Top and front of the control box on a welding carriage are still open. The box is 77 mm wide, 154 mm deep and 150 mm high, coated steel, with 220 V inside.

Datum: middle of the width, at the bottom of the front. The box's lips hold M3 nuts 32.5 mm to each side: on the front at heights 6.5 and 112 mm, on top 52 and 145 mm behind the front.

To be mounted:
- For the operator, who looks down on the box: two toggles and two push buttons (M12), a speed potentiometer (M9, 300 degrees of turn), a display 22.5 x 14 mm.
- For leads: a fuse holder (M12), a trigger socket (M16), a mains socket (17 mm, flange screws 26 mm apart).

It needs an earth connection of its own. No gap may pass a 1 mm wire. For repairs, everything electrical on it should come away together. 300 a year.

If everything has to come away together, top and front should be one sheet with one bend. That also leaves no seam along the edge nearest the operator. I use 1.5 mm 5052-H32, which takes an inner radius of 1.5 mm, laser-cut and folded. It stays bare, so a pressed-in M4 earth stud near the bottom of the front makes contact without scraping paint.

Controls go on top and sockets on the front, so plugged-in leads hang clear of the hands. Start and stop sit side by side, 24 mm apart. The speed dial is nearest the operator, with 11 marks over 300 degrees, cut 0.3 mm deep so they don't rub off. On the front, fuse, trigger and mains sockets stand in one column with the heavy mains lead lowest.

The eight fixing holes are 3.8 mm for M3, which takes up folding errors; screw heads or washers cover them. Holes for controls are 0.3 mm over their threads.

CAD program (CadQuery, mm):

```python
"""Panel. The origin is 77 mm behind the brief's datum, in the middle of the box's depth; X runs along the width, Y to the back, Z up."""

import cadquery as cq

SIDES = (1, -1)
CLEAR = {3: 3.4, 4: 4.5, 5: 5.5, 6: 6.6, 8: 9.0}  # ISO 273 medium
BOX_W = 77
BOX_L = 154
BOX_H = 150
SHEET = 1.5
BEND_R = 1.5
SCREW_EDGE = 6
SCREW_X = BOX_W / 2 - SCREW_EDGE
TOP_SCREWS, FRONT_SCREWS = (-25, 68), (6.5, 112)
POT_AT, DIRECTION_AT, WELD_AT, START_AT, STOP_AT = (0, -45), (0, -14), (-19, 52), (-12, 13), (12, 13)
DISPLAY_AT = (11.5, 51)
DISPLAY_SIZE = (22.5, 14)
FUSE_Z, TRIGGER_Z, POWER_Z, POWER_SCREWS = 105, 83, 48, 13
EARTH_STUD_Z, EARTH_STUD_D = 19, 4  # pressed in flush
CONTROL_HOLE, POT_HOLE, TRIGGER_HOLE, POWER_HOLE = 12, 9, 16, 17
DIAL_R, DIAL_TICKS, DIAL_SWEEP, TICK = (12, 15), 11, 300, 0.3

FRONT_Y, BACK_Y, LIP_Z = SHEET - BOX_L / 2, BOX_L / 2, BOX_H - SHEET
ticks = True

# the folded sheet, drawn from the side
sheet = (
    cq.Workplane("YZ")
    .moveTo(BACK_Y, BOX_H)
    .lineTo(-BACK_Y + BEND_R + SHEET, BOX_H)
    .tangentArcPoint((-BACK_Y, BOX_H - BEND_R - SHEET), relative=False)
    .lineTo(-BACK_Y, 0)
    .lineTo(FRONT_Y, 0)
    .lineTo(FRONT_Y, LIP_Z - BEND_R)
    .tangentArcPoint((FRONT_Y + BEND_R, LIP_Z), relative=False)
    .lineTo(BACK_Y, LIP_Z)
    .close()
    .extrude(BOX_W / 2, both=True)
)

top = [
    (CONTROL_HOLE + 0.3, [DIRECTION_AT, WELD_AT, START_AT, STOP_AT]),
    (POT_HOLE + 0.3, [POT_AT]),
    (CLEAR[3] + 0.4, [(s * SCREW_X, y) for s in SIDES for y in TOP_SCREWS]),
]
sheet = sheet.copyWorkplane(cq.Workplane("XY", origin=(0, 0, BOX_H)))
for d, places in top:
    sheet = sheet.pushPoints(places).circle(d / 2).cutBlind(-SHEET)
sheet = sheet.pushPoints([DISPLAY_AT]).rect(DISPLAY_SIZE[0] + 0.4, DISPLAY_SIZE[1] + 0.4).cutBlind(-SHEET)

front = [
    (CONTROL_HOLE + 0.3, [(0, FUSE_Z)]),
    (TRIGGER_HOLE + 0.3, [(0, TRIGGER_Z)]),
    (POWER_HOLE + 0.3, [(0, POWER_Z)]),
    (CLEAR[3], [(0, POWER_Z + s * POWER_SCREWS) for s in SIDES]),
    (CLEAR[3] + 0.4, [(s * SCREW_X, z) for s in SIDES for z in FRONT_SCREWS]),
    (EARTH_STUD_D, [(0, EARTH_STUD_Z)]),
]
sheet = sheet.copyWorkplane(cq.Workplane("XZ", origin=(0, -BACK_Y, 0)))
for d, places in front:
    sheet = sheet.pushPoints(places).circle(d / 2).cutBlind(-SHEET)

if ticks:  # the speed dial
    dial = (
        cq.Workplane("XY", origin=(*POT_AT, BOX_H))
        .polarArray(sum(DIAL_R) / 2, 90 - DIAL_SWEEP / 2, DIAL_SWEEP, DIAL_TICKS)
        .rect(DIAL_R[1] - DIAL_R[0], TICK)
        .extrude(-TICK)
    )
    sheet = sheet.cut(dial)

result = sheet
```
